A servo gearmotor steers a truck's drive wheel through a ring gear. Design the pinion on its shaft. Heights are from the ring gear's lower face.
- Ring gear: module 2.5, 90 teeth, 20° pressure angle, 22 mm thick; centre distance 135 mm.
- Torque on the pinion: 80 N m at peak, in both directions, with frequent reversals.
- The shaft points down: Ø16, shoulder at 38 mm, end at 6.3 mm with an M5 thread. It carries a 5 x 5 x 28 mm key.
- A gearbox housing turns underneath, with its top at height 0. Nothing may touch it.
- The pinion must not work loose along the shaft.
- Greased, indoors; 120 a year.

Centre distance and module leave one tooth count: 2 x 135 / 2.5 − 90 = 18, a 5:1 step. At 80 N m the tooth force is 80 / 0.0225 = 3.6 kN. Over 20 mm of shared width that bends the tooth at about 230 MPa, so the part is 42CrMo4 with induction-hardened teeth. The teeth are cut 0.15 mm thin for backlash.

The space below shapes the rest. The pinion starts 2 mm above the gearbox. A washer and screw head under it would touch, so a Ø22.5 recess, 4 mm deep, takes a sunk end washer. Its screw clamps the pinion up against the shaft's shoulder.

A Ø34 hub carries the bore up to that shoulder, 36 mm in all, and gives the 28 mm key its full length. The hub is smaller than the tooth roots, so the hob runs out freely. The keyway is broached straight through.

The model, in build123d:

```python
"""Steering pinion. z = 0 is its own lower face, 2 mm above the ring gear's lower face."""

from math import acos, cos, pi, radians, sin, tan
from build123d import *

SIDES = (-1, 1)
ADD, CUT, COMMON = Mode.ADD, Mode.SUBTRACT, Mode.INTERSECT
RING_T = 22
MODULE = 2.5
PINION_TEETH = 18
BACKLASH = 0.15


def chain(corners, closed):
    """Edges through corners (u, v) or (u, v, radius)."""
    points, runs = [Vector(c[0], c[1]) for c in corners], []
    for k, (p, c) in enumerate(zip(points, corners)):
        if len(c) < 3 or not c[2]:
            runs.append([p])
            continue
        a, b = (points[k - 1] - p).normalized(), (points[(k + 1) % len(points)] - p).normalized()
        half = acos(a.dot(b)) / 2
        runs.append([p + a * (c[2] / tan(half)), p + (a + b).normalized() * (c[2] / sin(half) - c[2]), p + b * (c[2] / tan(half))])
    edges = []
    for run, after in zip(runs, runs[1:] + runs[:1] * closed):
        if len(run) == 3:
            edges.append(Edge.make_three_point_arc(*run))
        if (after[0] - run[-1]).length > 1e-6:
            edges.append(Edge.make_line(run[-1], after[0]))
    return Wire(edges)


def upward(wire):
    face = Face(wire)
    return face if face.normal_at().Z > 0 else -face


def outline(*corners):
    return upward(chain(corners, True))


def rect(u0, u1, v0, v1, r=0):
    return outline((u0, v0, r), (u1, v0, r), (u1, v1, r), (u0, v1, r))


def gear(teeth):
    """Involute spur teeth of 20 degrees, one tooth on +x."""
    pitch = MODULE * teeth / 2
    base, root, tip = pitch * cos(radians(20)), pitch - 1.25 * MODULE, pitch + MODULE
    involute = lambda r: tan(acos(base / r)) - acos(base / r) if r > base else 0
    half = lambda r: (pi * MODULE / 2 - BACKLASH) / (2 * pitch) + involute(pitch) - involute(r)
    foot, edges = max(base, root), []
    for k in range(teeth):
        at = lambda r, way, n=k: (r * cos(2 * pi * n / teeth + way * half(r)), r * sin(2 * pi * n / teeth + way * half(r)))
        for way in SIDES:
            edges.append(Edge.make_three_point_arc(at(foot, way), at(pitch, way), at(tip, way)))
            if foot > root:
                edges.append(Edge.make_line(at(root, way), at(foot, way)))
        edges += [Edge.make_line(at(tip, -1), at(tip, 1)), Edge.make_line(at(root, 1), at(root, -1, k + 1))]
    return upward(Wire.combine(edges)[0])


def plane(axis, at):
    """Sketch planes: (y, z) across x, (x, z) across y, (x, y) across z."""
    return {"x": Plane.YZ.offset(at), "y": Plane.XZ.offset(-at), "z": Plane.XY.offset(at)}[axis]


def pad(sketch, axis, start, end, mode=ADD):
    """Extrudes sketches along an axis, or along the normal of a plane, from start to end."""
    base = plane(axis, start) if isinstance(axis, str) else axis.offset(start)
    faces = [base * f for s in (sketch if isinstance(sketch, list) else [sketch]) for f in s.faces()]
    extrude(faces, amount=abs(end - start), dir=base.z_dir * (-1 if axis == "y" else 1) * (1 if end > start else -1), mode=mode)


def spin(profile, mode=ADD, place=Location()):
    """Revolves a profile (radius, z) about the z axis of a place."""
    frame = Plane(place)
    revolve(place * (Plane.XZ * outline(*profile)), Axis(frame.origin, frame.z_dir), mode=mode)


PINION_BORE = 16
PINION_LENGTH = 36
END_WASHER = 22
END_SEAT = 4
PINION_BLANK = [(END_WASHER / 2 + 0.25, 0), (MODULE * (PINION_TEETH + 2) / 2, 0), (MODULE * (PINION_TEETH + 2) / 2, RING_T), (17, RING_T), (17, PINION_LENGTH - 0.5), (16.5, PINION_LENGTH),
                (PINION_BORE / 2 + 0.5, PINION_LENGTH), (PINION_BORE / 2, PINION_LENGTH - 0.5), (PINION_BORE / 2, END_SEAT), (END_WASHER / 2 + 0.25, END_SEAT)]
KEY_W = 5
KEY_TOP = 10.3

with BuildPart() as pinion:
    spin(PINION_BLANK)
    pad(gear(PINION_TEETH), "z", 0, PINION_LENGTH, COMMON)
    pad(rect(0, KEY_TOP, -KEY_W / 2, KEY_W / 2), "z", END_SEAT, PINION_LENGTH, CUT)

result = pinion.part
```
